The cable tray of a rack panel hangs from the panel's frame at each end, and this part is the left-hand support, seen from the rear. With y = 0 at the ear's rear face, z = 0 at the frame's lower edge and x = 0 at mid-panel, the frame has flange ends 1.2 mm thick at its top and bottom (z = 0 and 43.6). They reach x = -223.5 and run from y = -2.6 to -7.6. The ear has a 3.1 mm hole at x = -218.1, z = 18.8. The tray's underside is at z = 13.4, with 3.2 mm holes at x = -206.5 and -215.5, y = -64; its front lip, at y = -58, ends at x = -208. Its rear lip, at y = -87 to -88, has a notch from x = -214 outward, open from z = 12 up, where the support can pass. Cables put 25 N on this end at y = -75.5. The rack opening ends at x = -225, and jack bodies come out to x = -214; the holder that carries them stands through the frame and reaches x = -215. The tray must be earthed to the frame. One goes in each of 30,000 panels a year.

The load is vertical, so a sheet standing on edge carries it easily. Steel DC01, 1 mm thick and 40.8 mm high at the front, sees 25 x 75.5 / (40.8² / 6) = 7 MPa. It is cut and folded in a progressive die and powder coated black, with the rivet holes and front flange masked for earthing.

Two lugs, 2.4 mm deep, slide sideways between the ear and the flange ends. The upper one takes the tipping moment as about 25 x 75.5 / 41 = 46 N, and the arm's lower front edge bears on the ear. A front flange from z = 11 to 34 lies behind the ear, with a 2.2 mm pilot for a 2.9 mm tapping screw, which removes the play.

A foot folded inward at z = 12.4 to 13.4 goes under the tray and takes two rivets. Under the tray it stops at y = -59, just behind the front lip. A rib 1.2 mm high is pressed into the side.

Sideways the arm is only 1 mm thick, so the tray must not be used as a handle.

CAD program (CadQuery, mm):

```python
"""Left arm. side is -1 or 1, the end of the panel. Two lugs slide in before the flange ends, and its own flange is screwed to the frame."""

import cadquery as cq

PLAY, CUT_PLAY = 0.2, 0.3  # usual, and where bends, welds or paint add their scatter
HEIGHT = 43.6
STEEL, BEND_R = 1.2, 0.6
TAB_Y = -2.6
PORT_Z = 18.8
TRAY_T, ARM_X = 1, 222  # ARM_X: the arms' outer faces
ARM_IN = ARM_X - TRAY_T
TRAY_Y, DECK_Z, DECK_Y = -88, 14.4, -59
FOOT_Z = DECK_Z - 2 * TRAY_T
LIP_NOTCH_X = 214
MOUNT_Z = (11, 34)  # each arm's front flange
MOUNT_END = 215.4
FIX_X = 218.1
FIX_PILOT = 2.2
RIB_L, RIB_W, RIB_R, RIB_H, RIB_Y, RIB_Z = 38, 4.5, 2, 1.2, -38, 27
RIVET_D, RIVET_XS, RIVET_Y = 3, (-215.5, -206.5, 206.5, 215.5), -64


def rounded(corners):
    """A polygon whose corners are (u, v) or (u, v, radius)."""
    sketch = cq.Sketch().polygon([c[:2] for c in corners + corners[:1]])
    for u, v, r in (c for c in corners if len(c) == 3):
        sketch = sketch.reset().vertices(cq.selectors.NearestToPointSelector((u, v, 0))).fillet(r)
    return sketch.reset()


def rib_edges(x):
    """Selects the outline of the rib at one level."""
    u, v = RIB_L / 2 + 2 * RIB_H, RIB_W / 2 + 2 * RIB_H
    return cq.selectors.BoxSelector((x - 0.05, RIB_Y - u, RIB_Z - v), (x + 0.05, RIB_Y + u, RIB_Z + v))


side = -1

low, top, lug, zone = STEEL + PLAY, HEIGHT - STEEL - PLAY, TAB_Y + PLAY, TRAY_T + BEND_R
root, foot_y = FOOT_Z + zone, -42

plate = (
    cq.Workplane("YZ", origin=(ARM_IN, 0, 0))
    .placeSketch(rounded([
        (0, 0), (0, MOUNT_Z[0] - TRAY_T), (-zone, MOUNT_Z[0] - TRAY_T),
        (-zone, MOUNT_Z[1] + TRAY_T), (0, MOUNT_Z[1] + TRAY_T), (0, HEIGHT),
        (lug, HEIGHT), (lug, top), (-44, top, 10), (TRAY_Y, 28, 6), (TRAY_Y, root),
        (foot_y + 1, root), (-27, low, 22), (lug, low), (lug, 0),
    ]))
    .extrude(TRAY_T)
)

flange = (
    cq.Workplane("XY", origin=(0, 0, MOUNT_Z[0]))
    .placeSketch(rounded([
        (ARM_X, -zone - 1), (ARM_X, 0, zone), (MOUNT_END, 0),
        (MOUNT_END, -TRAY_T), (ARM_IN, -TRAY_T, BEND_R), (ARM_IN, -zone - 1),
    ]))
    .extrude(MOUNT_Z[1] - MOUNT_Z[0])
    .cut(cq.Workplane("XZ").center(FIX_X, PORT_Z).circle(FIX_PILOT / 2).extrude(zone))
)

foot_bend = (
    cq.Workplane("XZ", origin=(0, foot_y, 0))
    .placeSketch(rounded([
        (ARM_X, root + 1), (ARM_X, FOOT_Z, zone), (ARM_X - 4, FOOT_Z),
        (ARM_X - 4, FOOT_Z + TRAY_T), (ARM_IN, FOOT_Z + TRAY_T, BEND_R), (ARM_IN, root + 1),
    ]))
    .extrude(foot_y - TRAY_Y)
)

# foot under the tray
inner, waist = (x - 1.5 * RIVET_D for x in RIVET_XS[2:])
heel = LIP_NOTCH_X + CUT_PLAY
foot = (
    cq.Workplane("XY", origin=(0, 0, FOOT_Z))
    .placeSketch(
        rounded([
            (ARM_X - 4, foot_y), (waist, DECK_Y, 2), (inner, DECK_Y, 2), (inner, RIVET_Y - 6, 2),
            (heel, RIVET_Y - 6, 2), (heel, TRAY_Y), (ARM_X - 4, TRAY_Y),
        ])
        .push([(x, RIVET_Y) for x in RIVET_XS[2:]])
        .circle((RIVET_D + PLAY) / 2, mode="s")
        .reset()
    )
    .extrude(TRAY_T)
)

arm = plate.union(flange).union(foot_bend).union(foot)

# rib, pressed inward
rib_outline = (
    cq.Sketch()
    .rect(RIB_L + 2 * RIB_H, RIB_W + 2 * RIB_H)
    .vertices()
    .fillet(RIB_R + RIB_H)
    .reset()
)
for x in (ARM_IN, ARM_X):
    rib = (
        cq.Workplane(cq.Plane(origin=(x, RIB_Y, RIB_Z), xDir=(0, 1, 0), normal=(-1, 0, 0)))
        .placeSketch(rib_outline)
        .extrude(RIB_H, taper=45)
    )
    arm = arm.union(rib) if x == ARM_IN else arm.cut(rib)
    arm = arm.edges(rib_edges(x) + rib_edges(x - RIB_H)).fillet(0.3)

result = arm if side > 0 else arm.mirror("YZ")
```
